- Inner end wall of a foot pedal's hood. It stops the boot, and shuts off the switches behind from fingers and spatter.
- Datum: middle of the pedal, underside of its base plate.
- Hood: a bent sheet, inside 228 wide and 136 high, with upper inside corners of 16 radius.
- Base plate: 156 wide and 2 thick where it passes under this wall.
- Two treadles pass through the wall at 50 left and right of the middle. Each is 54 wide, with its top at 26 when released; pressed, it only goes down here.
- Behind the wall, two side plates with outer faces 170 apart butt against it.
- The hood with this wall lifts off upward for service, leaving base and treadles.
- A boot runs against it daily, in a welding shop. 60 a year.

This wall ties hood and side plates into one welded piece, so it is cut to the hood's inside: 228 x 136, with 16 mm upper corners. Laser-cut DC01 of 2 mm is enough, because the hood supports its edge on three sides.

All openings run out at the bottom, which lets the hood lift straight off over the treadles. Each treadle has a gateway 58 wide and 28 high: 2 mm of air at both sides and above. As the treadles only move down from rest, that gap never closes, and it is too small for a finger.

Between and beside them, a cut 166 wide and 4 high clears the base plate by 2 mm. Outside it, two legs reach down level with the base's underside and close the hood's corners.

The model, in CadQuery:

```python
"""Hood arch. Closes the hood behind: it stops the boot where the hood is still wide, and shuts the switches off from fingers and spatter."""

import cadquery as cq

PEDAL_T = 2
PEDAL_W = 166
ARCH_GAP = 2
HOOD_W = 232
HOOD_H = 138
HOOD_R = 16
TREADLE_W = 54
TREADLE_X = 50
TREADLE_TOP = 26
UPRIGHT = (True, False, False)  # centred on x, standing on y = 0 and z = 0

top = HOOD_H - PEDAL_T
arch = (
    cq.Workplane("XY")
    .box(HOOD_W - 2 * PEDAL_T, top, PEDAL_T, centered=UPRIGHT)
    .edges("|Z and >Y")
    .fillet(HOOD_R)
)
pedal = cq.Workplane("XY").box(PEDAL_W, PEDAL_T + ARCH_GAP, PEDAL_T, centered=UPRIGHT)
treadles = (
    cq.Workplane("XY")
    .pushPoints([(-TREADLE_X, 0), (TREADLE_X, 0)])
    .box(TREADLE_W + 2 * ARCH_GAP, TREADLE_TOP + ARCH_GAP, PEDAL_T, centered=UPRIGHT)
)

result = arch.cut(pedal).cut(treadles)
```
